Forty times a year a chain drive beside a cart's wheel needs a cover plate against mud and fingers. Take the wheel axle as datum. The chain sweeps a radius of 83 mm about it, and 37 mm about a small sprocket 35 mm behind and 165 mm above, which can move up another 12 mm. The leg wall behind has an opening 80 mm wide and 94 high, centred 35 behind and 170 above, which must also be covered. A sprocket hub of 70 mm diameter turns through the plate, and a rubber seal on it runs against the outer face at 78 to 80 mm diameter. Three M5 screws on spacers hold the plate, at 73 behind and 252 above, 23 ahead and 252 above, and 17 behind and 87 above. A separate rim closes the gap to the leg.

The plate has to be flat, because a seal lip runs on it, and it carries no load beyond stones and mud. Laser-cut S235 sheet, 3 mm thick, does that and takes the weld of the rim at its edge.

The outline is two arcs joined by tangents. Round the axle the radius is 92.5 mm, nearly 10 mm beyond the chain. The upper arc has a radius of 79.5 mm about a point 25 mm behind and 206 mm above the axle. That is higher than the small sprocket, so the plate covers the leg's opening, the sprocket's travel and the two upper screws.

The hub passes through a 73 mm hole, 1.5 mm clear all round. The hole's edge stays inside the seal's 78 mm track, so the lip always has metal under it. Three 5.5 mm holes take the screws.

The model, in CadQuery:

```python
"""Chain guard face: x across the cart from the middle of the sheet, y forward from the wheel axle, z up from the ground, with the axle at z = 258."""

import math
import cadquery as cq


def sin(degrees):
    return math.sin(math.radians(degrees))


def cos(degrees):
    return math.cos(math.radians(degrees))


def toward(point, length, degrees):
    """The point that lies so far from another, at that angle."""
    return point[0] + length * cos(degrees), point[1] + length * sin(degrees)


def heading(p, q):
    return math.degrees(math.atan2(q[1] - p[1], q[0] - p[0]))


AXLE_Z = 258
LARGE_HUB = 70
GUARD_T = 1.5
GUARD_FACE_T = 3
GUARD_R = (78, 91)
GUARD_TOP = (-25, 464)
GUARD_SCREWS = [(GUARD_TOP[0] - 48, GUARD_TOP[1] + 46), (GUARD_TOP[0] + 48, GUARD_TOP[1] + 46), (-17, 345)]


def guard_outline(grow):
    """Round both sprockets, in the leg's side view."""
    top, low = GUARD_TOP, (0, AXLE_Z)
    small, large = (r + grow for r in GUARD_R)
    down, spread = heading(top, low), 90 + math.degrees(math.asin((large - small) / math.dist(top, low)))
    ahead, behind = down + spread, down - spread
    return (
        cq.Workplane("YZ")
        .moveTo(*toward(top, small, ahead))
        .threePointArc(toward(top, -small, down), toward(top, small, behind))
        .lineTo(*toward(low, large, behind))
        .threePointArc(toward(low, large, down), toward(low, large, ahead))
        .close()
    )


face = (
    guard_outline(GUARD_T)
    .extrude(GUARD_FACE_T / 2, both=True)
    .cut(
        cq.Workplane("YZ")
        .pushPoints([(0, AXLE_Z)])
        .circle(LARGE_HUB / 2 + 1.5)
        .pushPoints(GUARD_SCREWS)
        .circle(2.75)
        .extrude(GUARD_FACE_T, both=True)
    )
)

result = face
```
